Water enters a griddle's gutter here and has to rinse it in both directions from one point. The gutter's floor is 2 mm sheet, and the hole in it can be cut to suit. Measured from the hole's centre, the gutter wall is 23 mm to one side and the inner lip 44 mm to the other; a hot plate covers part of the space, its underside 32 mm above the floor. The water must leave parallel to the wall, both ways, from above the overflow's level: its rim is 4 mm over the floor here, and the water stands 10 mm over the floor when the overflow carries the full flow. From below comes a pipe fitting with a G1/4 male thread 9 mm long. Flow is 4 L/min, and the line may see 6 bar. The joint in the floor must be watertight, since wiring lies underneath. Hot fat, salt and scrapers reach it. One goes into each of 300 griddles a year.

Salt and hot fat point to 304, and one turned piece saves a joint above the wiring. I start from 24 mm hexagon bar and leave 4 mm of hexagon as a flange. It takes the spanner and presses a 1.5 mm copper ring on the floor.

The shank is M20 x 1.5, which leaves about 2.5 mm of wall round the G1/4 port inside it. A nut clamps it from below. Just under the flange a plain 20 mm spigot centres the ring on the hole, followed by a thread relief.

Above the flange is an 18 mm head with a domed top, 21.5 mm over the floor with the ring, 10.5 mm below the plate's underside. A 6 mm bore feeds one 5 mm cross-hole that opens on both sides. Its lower edge is 11.5 mm above the floor, 1.5 mm over the water when the overflow carries the full 4 L/min. With cross-hole and head 5 mm lower, that edge would still clear the overflow's rim, but lie 3.5 mm under the water, and the jets would drown. At 2 L/min each, the jets leave at 1.7 m/s.

The part in FreeCAD (millimetres):

```python
"""Nozzle. Sprays both ways along the gutter; M20 x 1.5 through the floor, G1/4 below.

z = 0 is the flange's underside, which the sealing ring holds 1.5 above the gutter's floor.
"""

from math import cos, radians, sin, sqrt, tan

import FreeCAD as App
import Part
from FreeCAD import Vector

G14 = 13.16
NOZZLE_AF, NOZZLE_HEX, NOZZLE_D, NOZZLE_SIDE, NOZZLE_H = 24, 4, 18, 16, 20
SHANK = 20
SHANK_L = 24
RELIEF_D = 17.6
RELIEF_L = 3
SPIGOT = 2.5
THREAD_TOP = -SPIGOT - RELIEF_L
PORT_THREAD = 11.5
PORT_DRILL = 11.8
PORT_DEPTH = 14.5
BORE = 6
JET_D = 5
JET_Z = 12.5  # keeps the jets above the water when the overflow carries the full flow

r, s = NOZZLE_D / 2, SHANK / 2
rise = NOZZLE_H - NOZZLE_SIDE
dome = (r**2 + rise**2) / (2 * rise)  # radius of the domed top

outline = Part.makePolygon([
    Vector(x, 0, z)
    for x, z in [
        (0, NOZZLE_H), (0, -SHANK_L), (s - 1, -SHANK_L), (s, 1 - SHANK_L), (s, THREAD_TOP), (RELIEF_D / 2, THREAD_TOP),
        (RELIEF_D / 2, -SPIGOT), (s, -SPIGOT), (s, 0), (r, 0), (r, NOZZLE_SIDE),
    ]
])
top = Part.Arc(
    Vector(r, 0, NOZZLE_SIDE),
    Vector(r / 2, 0, NOZZLE_H - dome + sqrt(dome**2 - (r / 2) ** 2)),
    Vector(0, 0, NOZZLE_H),
).toShape()
body = Part.Face(Part.Wire(outline.Edges + [top])).revolve(Vector(0, 0, 0), Vector(0, 0, 1), 360)

corner = NOZZLE_AF / 2 / cos(radians(30))
corners = [Vector(corner * cos(radians(a)), corner * sin(radians(a)), 0) for a in range(0, 360, 60)]
hexagon = Part.Face(Part.makePolygon(corners + corners[:1])).extrude(Vector(0, 0, NOZZLE_HEX))

# The port and the bore, each ending in the drill's point
slope = tan(radians(140 / 2))
port_end = PORT_DEPTH - SHANK_L
bore_end = JET_Z + JET_D / 2
points = [
    Vector(x, 0, z)
    for x, z in [
        (0, -SHANK_L),
        (G14 / 2, -SHANK_L),
        (G14 / 2, PORT_THREAD - SHANK_L),
        (PORT_DRILL / 2, PORT_THREAD - SHANK_L),
        (PORT_DRILL / 2, port_end),
        (BORE / 2, port_end + (PORT_DRILL - BORE) / 2 / slope),
        (BORE / 2, bore_end),
        (0, bore_end + BORE / 2 / slope),
    ]
]
waterway = Part.Face(Part.makePolygon(points + points[:1])).revolve(Vector(0, 0, 0), Vector(0, 0, 1), 360)
jets = Part.makeCylinder(JET_D / 2, NOZZLE_AF, Vector(0, -NOZZLE_AF / 2, JET_Z), Vector(0, 1, 0))

result = body.fuse(hexagon).cut(waterway).cut(jets)
Part.show(result)
```
